This is the pressure housing of the small single-acting cylinder in a tape feeder. Datum: the bore axis, with x=0 at the open front.
- Piston: 11.9 mm diameter with a nitrile O-ring for a 12 mm bore. At rest its 6 mm boss stands on the bottom at x=31, and the boss is 6 mm long. Stroke: 13.6 mm.
- Front cap: two M3 × 10 screws at y=±9.5 through 5 mm.
- Frame: a bar with its underside at z=−2; M3 screws at (7,18) and (28,18).
- Air: M5 barb at x=28, z=−2, seated at y=−14.
- Air: 0.45 to 0.5 MPa, clean and dry. Piston speed should stay near 0.4 m/s.
- Room: 37 mm long, y up to 14.5 mm above the bar's underside.
- 3,000 a year.

The outline, a block with a side flange, is the same along its whole length. It is therefore sawn from an extrusion of 6061-T6, then faced, reamed for the seal to run on, and tapped.

The block is 35 × 28 × 16 mm. Behind the flared mouth, the thinnest outer wall round the bore is 2 mm, stressed to only 0.5 × 12 / (2 × 2) = 1.5 MPa. The cap's screw holes leave 2 mm there too.

A 3 mm flange reaches under the frame's bar and takes both screws.

The port opens beside the piston's boss, so air can enter with the piston fully home. It narrows to 0.6 mm, which should hold the speed near 0.4 m/s; this needs a test.

The bore's mouth flares to 12.7 mm, so the O-ring goes in without being cut.

CAD program (FreeCAD, mm):

```python
"""Cylinder block."""

import FreeCAD as App
import Part
from FreeCAD import Vector

O = Vector(0, 0, 0)
BAR_BACK = -10
AXIS_Y, AXIS_Z = 31, -8
BLOCK_X = 189
BLOCK_LENGTH = 35
BLOCK_WIDTH = 28
BLOCK_T = 16
BORE = 12
BORE_DEPTH = 31
PORT_X = 28
CYLINDER_PORT = ((5, 4.7), (0.6, 9), (4.2, 6.3))       # diameter, depth: M5, throttle that holds the piston to 0.4 m/s, tapping hole
CAP_SCREWS = (-9.5, 9.5)
BLOCK_SCREWS = (Vector(196, 49, 0), Vector(217, 49, 0))
HOSE_Z = -10


def drill(shape, diameter, *points, about=O):
    """Through holes along z."""
    for point in points:
        start = point - about + Vector(0, 0, -BLOCK_T)
        shape = shape.cut(Part.makeCylinder(diameter / 2, 2 * BLOCK_T, start))
    return shape


def bore(shape, diameter, depth, start, way):
    """A blind hole from start along way."""
    return shape.cut(Part.makeCylinder(diameter / 2, depth, start, way))


origin = Vector(BLOCK_X, AXIS_Y, 0)
block = Part.makeBox(BLOCK_LENGTH, BLOCK_WIDTH, BLOCK_T, Vector(0, -BLOCK_WIDTH / 2, -BLOCK_T / 2))
flange = Part.makeBox(BLOCK_LENGTH, 7.5, 3, Vector(0, BLOCK_WIDTH / 2, BAR_BACK - AXIS_Z - 3))   # mounting flange
block = block.fuse(flange).removeSplitter()
block = drill(block, 3.4, *BLOCK_SCREWS, about=origin)
block = bore(block, BORE, BORE_DEPTH - 1, O, Vector(1, 0, 0))
block = bore(block, BORE - 0.2, BORE_DEPTH, O, Vector(1, 0, 0))
block = block.cut(Part.makeCone(BORE / 2 + 0.35, BORE / 2 - 0.35, 1.2, O, Vector(1, 0, 0)))   # lead-in for the seal
for y in CAP_SCREWS:
    block = bore(block, 3, 7, Vector(0, y, 0), Vector(1, 0, 0))
for diameter, depth in CYLINDER_PORT:
    block = bore(block, diameter, depth, Vector(PORT_X, -BLOCK_WIDTH / 2, HOSE_Z - AXIS_Z), Vector(0, 1, 0))

result = block.removeSplitter()
Part.show(result)
```
